On top of the robot's base there is a service opening, 128 × 72 mm. Its lid also carries the encoder battery's circuit board and the motor-on lamp, so that both come out with it.

All positions are from the opening's centre. The base has a flat pad of about 143 × 95 mm round the opening, with M4 threads at (±48, ±41). A 1 mm seal and 1 mm steel spacer rings lie between.

The board is 72 × 58 mm and hangs inside at (−22, 0) on four self-clinching M3 standoffs, 10 mm long. They need 4.2 mm holes, 63 × 49 mm apart. The lamp has an M12 × 1 stem with a nut, at (36, 4), and a dome 56 mm across.

The lid must be earthed through its screws. White, clean room, 800 a year.

The lid is flat and has to conduct, so it is laser cut from 3 mm S235 sheet and painted white. The paint is masked round the screws, where bare steel earths it through the spacer rings.

It measures 142 × 94 mm with 12 mm corners, just inside the pad, so no edge overhangs. Sheet of 3 mm stays flat enough to press the seal between screws 96 and 82 mm apart, and self-clinching standoffs can grip it.

The four standoff holes are drilled after cutting, because a clinched fit needs a truer 4.2 mm hole than the laser leaves. The lamp's hole is 12.3 mm and the M4 holes are 4.5 mm, which the laser cuts directly. The board ends at x = 14 and the lamp's nut starts near x = 28, so a spanner gets between them.

CAD program (CadQuery, mm):

```python
"""Battery hatch."""

import cadquery as cq

SHEET_T = 3
CLEAR = {3: 3.4, 4: 4.5, 5: 5.5, 6: 6.6, 8: 9, 12: 13.5}


def corners(x, y, at=(0, 0)):
    return [(at[0] + a * x, at[1] + b * y) for a, b in ((1, -1), (1, 1), (-1, 1), (-1, -1))]


TOP_COVER = (142, 94, 12)  # length, width, corner radius
TOP_SCREWS = corners(48, 41)
LAMP_AT = (36, 4)
PORT_D = 12
PORT_PLAY = 0.3
BATTERY_AT = (-22, 0)
BATTERY_HOLES = corners(31.5, 24.5, BATTERY_AT)
STANDOFF_D = 4.2

length, width, r = TOP_COVER

result = (
    cq.Workplane("XY")
    .box(length, width, SHEET_T, centered=(True, True, False))
    .edges("|Z")
    .fillet(r)
    .faces(">Z")
    .workplane(origin=(0, 0, 0))
    .pushPoints(TOP_SCREWS)
    .hole(CLEAR[4])
    .pushPoints([LAMP_AT])
    .hole(PORT_D + PORT_PLAY)
    .pushPoints(BATTERY_HOLES)
    .hole(STANDOFF_D)
)
```
